- Holds a suction fan down on its rubber cradle inside a cleaning robot.
- Datum: fan axis at the casing's top face; y rear, mm.
- Casing: ⌀64, with a flat top out to radius 27. A motor hub, ⌀35, rises 4 from its middle, with a plug on it.
- The cradle is a flat TPE pad, 2.3 thick, borne on about 1,500 mm² of the duct below. It must be squeezed by 0.3 when the fan is down.
- Two screw bosses on the deck, ⌀6 with 2.15 pilot holes, at (±34, -21), their tops 36 below the datum. There are no fixings behind the fan.
- The robot's roof is 8.5 above the datum.
- The fan weighs 155 g and turns at 24,000 rpm. A dropped parcel gives 50 g, so about 76 N upward.
- 100,000 a year.

The fixings lie 36 mm below the fan's top and only on one side. So the part is a flat ring with two tubes that reach down to the bosses. Each screw sits at the bottom of its tube, on a 2 mm floor, and can be a short one.

The tubes stand hard on the bosses, so their length, not the screw's torque, sets the ring's height: unloaded, it stops level with the casing's top, 0.3 mm lower than the fan stands on its free cradle.

That alone does not squeeze a flat pad by 0.3 mm. Even in a soft TPE of 1 MPa the pad needs 0.3 / 2.3 × 1 × 1,500 = about 200 N, but the ring, taken as a strip 30 mm wide and 21 mm long, bends up by 0.3 mm under some 17 N (in moist PA6-GF30 of 5,000 MPa). So the cradle's designer is asked for a lip on the pad round the fan's eye, 0.5 mm thick, 3 mm wide and 0.3 mm proud, with a gap of 0.5 mm underneath. Its free edge points outward, so that the suction presses it against the fan. Such a lip gives way under less than 2 N, so the bent ring, with its 17 N, presses it down by the 0.3 mm and still holds the fan on the pad.

The ring is 2.4 mm thick. Its outer radius of 23 mm keeps it on the casing's flat, and its 37 mm hole clears the motor hub by 1 mm. The tubes are about 9 to 10 mm across and clear the casing by 3 mm.

It is moulded in PA6-GF30, drawn straight up and down. The weak side is the rear, where the ring reaches over the fan without support. As the same strip, it bends up by 0.3 × 76 / 17 = about 1.3 mm under 76 N, and is loaded to 76 × 21 × 6 / (30 × 2.4²) = 55 MPa. ABS yields at about 45 MPa and would miss the drop, while PA6-GF30 bears about 100 MPa even when moist; the drop test has to show that it holds 76 N.

The part in build123d (millimetres):

```python
"""Fan clamp, in the robot's coordinates: the brief's datum lies at (0, 108, 71)."""

import math
from build123d import *

DRAFT = 1
DEEP_DRAFT = 0.6
WALL = 2
SCREW_HOLE = 3
WELL_FOOT = 35
FAN_AT = (0, 108)
FAN_Z = (47, 71)
FAN_SCREWS = [(34, 87), (-34, 87)]


def polar(r, angle, about=(0, 0)):
    return about[0] + r * math.cos(math.radians(angle)), about[1] + r * math.sin(math.radians(angle))


def bearing_of(a, b):
    return math.degrees(math.atan2(b[1] - a[1], b[0] - a[0]))


def disc(d, *spots):
    with BuildSketch() as sketch:
        with Locations(*(spots or [(0, 0)])):
            Circle(d / 2)
    return sketch.sketch


def outline(points):
    """A polygon; a third number rounds that corner."""
    with BuildSketch() as sketch:
        Polygon(*[p[:2] for p in points], align=None)
        for x, y, r in (p for p in points if len(p) == 3):
            fillet(sketch.vertices().sort_by_distance((x, y, 0))[0], r)
    face = sketch.face()
    return Sketch([face if face.normal_at().Z > 0 else -face])


def belt(circles, grow=0):
    """The outline of a belt round circles (centre, radius)."""
    circles = [(c, r + grow) for c, r in circles]
    touching = [max(circles, key=lambda k: k[1] + Vector(k[0]).dot(Vector(polar(1, a / 2)))) for a in range(720)]
    hull = [k for k, before in zip(touching, touching[-1:] + touching) if k != before]
    ways = [bearing_of(a, b) - math.degrees(math.acos((ra - rb) / math.dist(a, b))) for (a, ra), (b, rb) in zip(hull, hull[1:] + hull[:1])]
    with BuildSketch() as sketch:
        with BuildLine():
            for k, (centre, r) in enumerate(hull):
                following, following_r = hull[(k + 1) % len(hull)]
                CenterArc(centre, r, ways[k - 1], (ways[k] - ways[k - 1]) % 360)
                Line(polar(r, ways[k], centre), polar(following_r, ways[k], following))
        make_face()
    return sketch.sketch


def level(piece, z):
    """Its flat faces at that height."""
    return piece.faces().filter_by(Plane.XY).filter_by_position(Axis.Z, z - 0.01, z + 0.01)


def prism(sketch, start, end, lean=DRAFT, on=Plane.XY, r=0):
    """The sketch extruded from start to end, its sides drafted by lean toward the end, whose edges r rounds."""
    solids = []
    for face in sketch.faces():
        with BuildPart() as block:
            extrude(Pos(Z=start) * face, amount=abs(end - start), dir=(0, 0, end - start))
            if lean:
                sides = [f for f in block.faces() if abs(f.normal_at().Z) < 0.5]
                draft(sides, Plane((0, 0, start), z_dir=(0, 0, end - start)), lean)
            if r:
                fillet(level(block, end).edges(), r)
        solids += (on.location * block.part).solids()
    return Part(solids)


def turned(profile, *spots):
    """Solids of revolution about upright axes; the profile is (radius, height[, corner radius])."""
    with BuildPart() as body:
        revolve(Plane.XZ * outline(profile), Axis.Z)
    return Part([Pos(*spot) * body.solid() for spot in spots or [(0, 0)]])


def pad(*sizes, **options):
    add(prism(*sizes, **options))


def screw_wells(spots, foot, top):
    """Tubes down to the deck's bosses, with the screw at their bottom."""
    lean = math.tan(math.radians(DEEP_DRAFT)) * (top - foot)
    add(turned([(0, foot), (4.5, foot), (4.5 + lean, top), (0, top)], *spots))
    add(turned([(0, foot), (SCREW_HOLE / 2, foot), (SCREW_HOLE / 2, foot + WALL), (2.9, foot + WALL), (2.9 + lean, top + 3), (0, top + 3)], *spots), mode=Mode.SUBTRACT)


top = FAN_Z[1]
with BuildPart() as clamp:  # in PA6-GF30, since ABS would yield in a drop
    pad(belt([(FAN_AT, 23), *[(spot, 5.5) for spot in FAN_SCREWS]]) - disc(37, FAN_AT), top, top + 2.4, 0)
    screw_wells(FAN_SCREWS, WELL_FOOT, top)

result = clamp.part
```
